We need the members that tie the two frame rails of a 500 kg floor-cleaning robot together. The rails' inner faces stand 490 mm apart, and the rails are 60 high. Three members sit 130, 385 and 1,085 mm behind the rails' front ends, level with the rails' tops, under a flat platform. The platform carries 2,400 N of water; let any one member take half of that at mid-span. The first also holds two upright plates, 220 mm apart, which carry the front wheel, rated for 300 kg.

The second member also holds a lifting actuator that pushes 1,500 N along the machine, 90 mm off centre and 105 mm below the platform.

A fourth, of the same length, lies on two 40 mm wide posts centred 410 apart. It carries two hood hinges 340 apart, with up to 1,000 N together in any direction. Everything gets splashed with detergent. Four per machine, 800 a year.

The second member sets the size, because its actuator both bends and twists it. Bending is 1,500 × 155 × 335 / 490 = 159 N·m. Twist is 1,500 × 85 = 128 N·m about the member's centre. An open channel is poor in twist, so I take a closed box tube, 40 × 40 × 3 in S235.

Its section modulus is about 4,760 mm³, which gives 33 MPa in bending. The twist adds 128,000 / (2 × 37² × 3) = 16 MPa of shear. Half the water at mid-span makes 147 N·m, or 31 MPa. There the actuator still makes 1,500 × 155 / 2 = 116 N·m, at right angles to the water's, so together they bend the second member's corners to at most (116,000 + 147,000) / 4,760 = 55 MPa. The front wheel's 3,000 N reaches the first member 135 mm from each rail and makes 1,500 × 135 = 203 N·m, or 43 MPa, which is less. The wheel pushes up, so water over the first member only relieves it.

The hinge beam's loads act only 35 mm from its posts, so the same tube serves there and the shop saws one length four times. Cut square at 490 mm, three are welded to the rails all round, which also closes their ends against water. The hinge beam's ends meet no rail. Left open, they would let detergent in to rust the bore, where paint doesn't reach, so each takes a push-in plastic plug for 40 × 40 × 3 tube, fitted after painting. That is two plugs per machine, 400 a year. The flat faces suit the platform, the actuator's lugs and the hinge pads.

The model, in CadQuery:

```python
"""Cross member. It lies along y, with the origin at its own middle, not at the rails' front ends."""

import cadquery as cq

RAIL_W = 40
TUBE_WALL = 3
TUBE_R = 5
RAIL_Y = 265
INNER_Y = RAIL_Y - RAIL_W / 2


def box_tube(w, h, length, r=TUBE_R):
    """A square-cut tube along y, centred on the origin."""
    outer = cq.Workplane("XY").box(w, length, h).edges("|Y").fillet(r)
    bore = (
        cq.Workplane("XY")
        .box(w - 2 * TUBE_WALL, length, h - 2 * TUBE_WALL)
        .edges("|Y")
        .fillet(r - TUBE_WALL)
    )
    return outer.cut(bore)


member = box_tube(RAIL_W, RAIL_W, 2 * INNER_Y)  # as the hinge beam, it takes a push-in plug in each end after painting

result = member
```
